Design the worm shaft of a gearmotor. It turns at 425 r/min, either way, in oil. Distances run along it from the wheel's axis, positive toward the motor.

- Wheel: bronze, 42 teeth with 20° flanks, axis 78 mm away at right angles, pitch radius 63.33 mm, tips at 66.3 mm in its middle plane. It moves one tooth a turn, for a right-hand worm, and carries 370 Nm.
- Two taper roller bearings 25 x 52 x 19.25, outer faces at -80 and 77.
- Driving gear: bore 20 mm, 16 mm wide, centred at 98, key 6 x 6 x 14, 12.5 Nm. It is slid on by hand inside the housing.

The shaft enters with its bearings through a 52 mm bore at the negative end, and must be drawn out there for service. A cap stands at -98 and a wall at 112. We can't grind thread flanks. 5,000 a year.

The wheel pushes along the worm with 370 / 0.0633 = 5.8 kN, in either direction. A 31 mm collar beside each bearing passes this on.

One start with a pitch of 63.33 x 2π / 42 = 9.47 mm fits the wheel. The reference radius is 78 - 63.33 = 14.67 mm, which gives a lead angle of 5.9°. In the middle plane the wheel's teeth overlap the thread for 55 mm, and the thread keeps its full height for 57 mm. The necks beside it are 21 mm, just under the 21.8 mm root, so the cutting tool runs out freely.

The shaft is 42CrMo4, turned and then nitrided. Nitriding needs no quench, so flanks that can't be ground keep their cut shape. They are polished, and the seats are ground.

The 19.98 mm seat lets the gear slide on by hand, between shoulder and circlip groove. An M8 thread in the opposite end takes a puller screw.

The model, in build123d:

```python
"""Worm shaft."""

from math import cos, pi, radians, tan
from build123d import *

TIGHT = 0.01
CUT = Mode.SUBTRACT
OUT_Z = 140
WORM_Z = 62
GEAR_X = 98
GEAR_W = 16
GEAR_BORE = 20
WHEEL_TEETH, WORM_MODULE, WORM_HELIX, WORM_BACKLASH = 42, 3, 5.85, 0.2
WORM_LEAD = pi * WORM_MODULE / cos(radians(WORM_HELIX))
WORM_R = OUT_Z - WORM_Z - WHEEL_TEETH * WORM_LEAD / (2 * pi)
WORM_TIP, WORM_ROOT, WORM_LENGTH = WORM_R + WORM_MODULE, WORM_R - 1.25 * WORM_MODULE, 60
WORM_GAP = WORM_LEAD / 2 + WORM_BACKLASH - 2.5 * WORM_MODULE * tan(radians(20))
KEYS = {12: (4, 4, 2.5, 1.8), 15: (5, 5, 3, 2.3), 20: (6, 6, 3.5, 2.8), 35: (10, 8, 5, 3.3), 48: (14, 9, 5.5, 3.8)}  # DIN 6885: wide, high, depth in shaft and hub
CLIPS = {12: (11.5, 1, 1.8), 15: (14.3, 1, 2.2), 17: (16.2, 1, 2.3), 20: (19, 1.2, 2.6),  # DIN 471: groove, thickness, widest section
         47: (49.5, 1.75, 4.4), 52: (55, 2, 4.7), 85: (88.5, 3, 7.2)}  # DIN 472
CLIP_PLAY = 0.1
WORM_BEARING = (25, 52, 19.25)
PITCH = {3: 0.5, 4: 0.7, 5: 0.8, 6: 1, 8: 1.25, 10: 1, 12: 1.75, 16: 1.5}  # M10 x 1 and M16 x 1.5 are fine threads
WORM_SEATS = (-80, 77)  # outer faces of the worm's bearings
WORM_NECK, WORM_COLLAR, WORM_COLLAR_L, WORM_END, GEAR_KEY, WORM_TAP = 21, 31, 6, 109, 14, 14


def outline(points):
    """A face through (u, v) corners; a third number rounds that corner."""
    with BuildSketch() as face:
        Polygon(*[p[:2] for p in points], align=None)
        for u, v, radius in (p for p in points if len(p) > 2):
            fillet(face.vertices().sort_by_distance((u, v, 0))[0], radius)
    found = face.sketch.face()
    return found if found.normal_at().Z > 0 else -found


def turned(*points):
    """A solid of revolution about Z through (radius, z) corners."""
    with BuildPart() as part:
        with BuildSketch(Plane.XZ):
            add(outline(points))
        revolve(axis=Axis.Z)
    return part.part


def ring(bore, outside, length, z=0):
    return turned((bore / 2, z), (outside / 2, z), (outside / 2, z + length), (bore / 2, z + length))


def tap_depths(grip, d):
    """Thread and hole for a screw that enters by grip."""
    return grip + 1.5 * PITCH[d], grip + 3.5 * PITCH[d]


def tapped(d, grip):
    """A blind tapped hole down from z = 0, ending in the drill's point."""
    (thread, hole), core = tap_depths(grip, d), (d - PITCH[d]) / 2
    return turned((0, 0), (d / 2, 0), (d / 2, -thread), (core, -thread), (core, -hole), (0, -hole - core * tan(radians(20))))


def keyseat(d, length, z):
    """The closed keyway in a shaft along Z, on its +X side."""
    with BuildPart() as part:
        with BuildSketch(Plane.YZ.offset(d / 2 - KEYS[d][2])):
            with Locations((0, z)):
                SlotOverall(length, KEYS[d][0], rotation=90)
        extrude(amount=KEYS[d][1])
    return part.part


def clip_groove(d, z, way):
    """The circlip groove whose flank next to the held part is at z; way is the side that the clip lies on."""
    groove, width = CLIPS[d][0], CLIPS[d][1] + CLIP_PLAY
    return ring(*sorted((groove, d + (2 if groove < d else -2))), width, min(z, z + way * width))


def centre_hole(z, way):
    """DIN 332 centre in a shaft's end at z; way points into the shaft."""
    return turned((0, z), (2, z), (0, z + way * 2 / tan(radians(30))))


FLIP = Rot(180, 0, 0)


def worm_profile():
    """(radius, z) along the worm shaft, from the capped end."""
    (z0, z1), seat, neck, collar, half = WORM_SEATS, (WORM_BEARING[0] + TIGHT) / 2, WORM_NECK / 2, WORM_COLLAR / 2, WORM_LENGTH / 2
    c0, c1, gear, slope = z0 + WORM_BEARING[2], z1 - WORM_BEARING[2], (GEAR_BORE - 2 * TIGHT) / 2, 2 * (collar - neck)  # the gear slides on by hand
    return [(seat - 1, z0), (seat, z0 + 1), (seat, c0), (collar, c0), (collar, c0 + WORM_COLLAR_L), (neck, c0 + WORM_COLLAR_L + slope), (neck, -half - 6), (WORM_TIP, -half + 1.5),
            (WORM_TIP, half - 1.5), (neck, half + 6), (neck, c1 - WORM_COLLAR_L - slope), (collar, c1 - WORM_COLLAR_L), (collar, c1), (seat, c1),
            (seat, GEAR_X - GEAR_W / 2 - 0.5), (seat - 0.5, GEAR_X - GEAR_W / 2), (gear, GEAR_X - GEAR_W / 2), (gear, WORM_END - 0.5), (gear - 0.5, WORM_END)]


high = WORM_TIP + 0.5
wide = WORM_GAP / 2 + (high - WORM_ROOT) * tan(radians(20))
with BuildPart() as groove:
    with BuildSketch(Plane.XZ):
        add(outline([(WORM_ROOT, -WORM_GAP / 2), (high, -wide), (high, wide), (WORM_ROOT, WORM_GAP / 2)]))
    sweep(path=Edge.make_helix(WORM_LEAD, WORM_LEAD, WORM_R), is_frenet=True)
with BuildPart() as part:
    add(turned((0, WORM_SEATS[0]), *worm_profile(), (0, WORM_END)).rotate(Axis.Z, 90))
    for turn in range(-4, 4):  # one start, right hand
        add(Location((0, 0, turn * WORM_LEAD), (0, 0, 180)) * groove.part, mode=CUT)
    add([keyseat(GEAR_BORE, GEAR_KEY, GEAR_X), centre_hole(WORM_END, -1)], mode=CUT)
    add([Pos(0, 0, WORM_SEATS[0]) * FLIP * cut for cut in (tapped(8, WORM_TAP), turned((0, 0), (5, 0), (0, -5)))], mode=CUT)  # M8 centre, to draw the shaft out by
    add(clip_groove(GEAR_BORE, GEAR_X + GEAR_W / 2, 1), mode=CUT)

result = part.part
```
